Each side of a robot's forearm has a long belt pocket under a stiff cast cover. The joint between them must keep dust and splashes out to IP54. Sizes are from the wrist's axis, x forward along the arm and z up.

- Cover rim and joint face: a long shape with round ends of radius 52.5, centred at x 0 and x −318.
- Belt pocket: the same form, radius 41.
- Ten M4 screws: at x −318, −216, −114 and −12, z ±47.5; and on the centreline at x 47.5 and −365.5.
- The belt runs inside, so nothing may hang into the pocket.
- Some oil mist; the cover comes off to tension the belt.
- Two per robot, 600 a year.

The cover is a stiff casting, so it can press solid rubber evenly even with screws 102 mm apart. I choose NBR of 60 Shore A, which stands oil, 1.5 mm thick. So wide and thin a land can hardly spread between dry faces: to squeeze it by a fifth, to 1.2 mm, would take about 11 MPa, or 12 kN a screw. An M4 screw tightened to 2.8 N m, as suits threads in cast aluminium, gives 3.5 kN. Ten of them press the land's 10,500 mm² with 3.3 MPa and squeeze it by about 0.1 mm, to 1.4 mm. That is ample against dust and splashes, so the screws must not be forced to reach more.

The sheet follows the cover's rim outside and the pocket inside, which gives a land 11.5 mm wide all round and leaves nothing over the belt. The screw holes are only 4.3 mm, so the screws hold the limp ring in place while the cover goes on. Beside each hole 2.8 mm of rubber remains on the outside and 4.3 mm toward the pocket. It is symmetrical about its long axis and fits both sides of the arm. A steel-rule die cuts it in one piece.

The part in CadQuery (millimetres):

```python
"""Cover gasket, drawn flat: x is the arm's, from the wrist's axis; the arm's z lies along y, and the thickness along z."""

import cadquery as cq

FORE_L = 670  # elbow to the wrist centre
GASKET_T = 1.5

FRAME_X = 352
BELT_POCKET_R = 41
COVER_PITCH_R = 47.5
COVER_SCREWS = [*((x, s * COVER_PITCH_R) for x in range(FRAME_X, FORE_L, 102) for s in (-1, 1)), (FORE_L + COVER_PITCH_R, 0), (FRAME_X - COVER_PITCH_R, 0)]
COVER_R = 52.5

span = FORE_L - FRAME_X  # between the centres of the round ends

result = (
    cq.Workplane("XY")
    .moveTo(-span / 2, 0)
    .slot2D(span + 2 * COVER_R, 2 * COVER_R)
    .moveTo(-span / 2, 0)
    .slot2D(span + 2 * BELT_POCKET_R, 2 * BELT_POCKET_R)
    .pushPoints([(x - FORE_L, z) for x, z in COVER_SCREWS])
    .circle(4.3 / 2)
    .extrude(GASKET_T)
)
```
